Needed: a removable cover for the back of a small sheet-steel valve box on a lifting arm's handle. Fitters open it to reach the air tubes.

1. The opening is 102 mm wide and 212 mm high inside, with 1.5 mm walls. The cover should lie flush with the edge, so that sleeves don't catch.
2. Four tapping screws of 4.2 mm come through the box's top and bottom walls, two in each, 30 mm either side of the middle and 10 mm in from the edge.
3. A conduit's nut inside the box begins 21 mm in from the edge.
4. It must come out by hand once the screws are removed.
5. Dry indoor air, with dust.
6. 160 a year.

The screws come from above and below, so the lid needs something upright for them to bite into: a flange at its top and one at its bottom. They are 18 mm deep. That leaves metal on both sides of the screws at 10 mm, and stays 3 mm clear of the conduit's nut.

The sheet is 1.5 mm DC01, laser-cut and folded twice, then painted. The flanges have 3.3 mm pilot holes, in which the tapping screws cut their own thread. The long sides stay flat, since nothing is fixed there.

Outside it measures 101.5 x 211.5 mm, so it drops into the opening with 0.5 mm of play in all.

A flush lid offers no edge to pull. A 22 mm hole, 80 mm below the middle, takes a finger instead. It does let some dust in, which the closed valves and push-in tubes tolerate.

CAD program (CadQuery, mm):

```python
"""Box lid."""

import cadquery as cq

BOX_W = 105
BOX_H = 215
LID_FLANGE, LID_SCREWS, LID_SCREW_IN, FINGER_HOLE, FINGER_AT = 18, 60, 10, 22, -80
SHEET, BEND_R, COVER_PLAY = 1.5, 1.5, 0.5
TAPPING_PILOT = 3.3

width = BOX_W - 2 * SHEET - COVER_PLAY
height = BOX_H - 2 * SHEET - COVER_PLAY

inside = (
    cq.Workplane("XY", origin=(0, 0, SHEET))
    .box(width, height - 2 * SHEET, LID_FLANGE, centered=(True, True, False))
    .edges("|X and <Z")
    .fillet(BEND_R)
)
finger_hole = (
    cq.Workplane("XY")
    .center(0, FINGER_AT)
    .circle(FINGER_HOLE / 2)
    .extrude(SHEET)
)
screw_holes = (
    cq.Workplane("XZ", origin=(0, 0, LID_SCREW_IN))
    .rarray(LID_SCREWS, 1, 2, 1)
    .circle(TAPPING_PILOT / 2)
    .extrude(height / 2, both=True)
)

result = (
    cq.Workplane("XY")
    .box(width, height, LID_FLANGE, centered=(True, True, False))
    .edges("|X and <Z")
    .fillet(SHEET + BEND_R)
    .cut(inside)
    .cut(finger_hole)
    .cut(screw_holes)
)
```
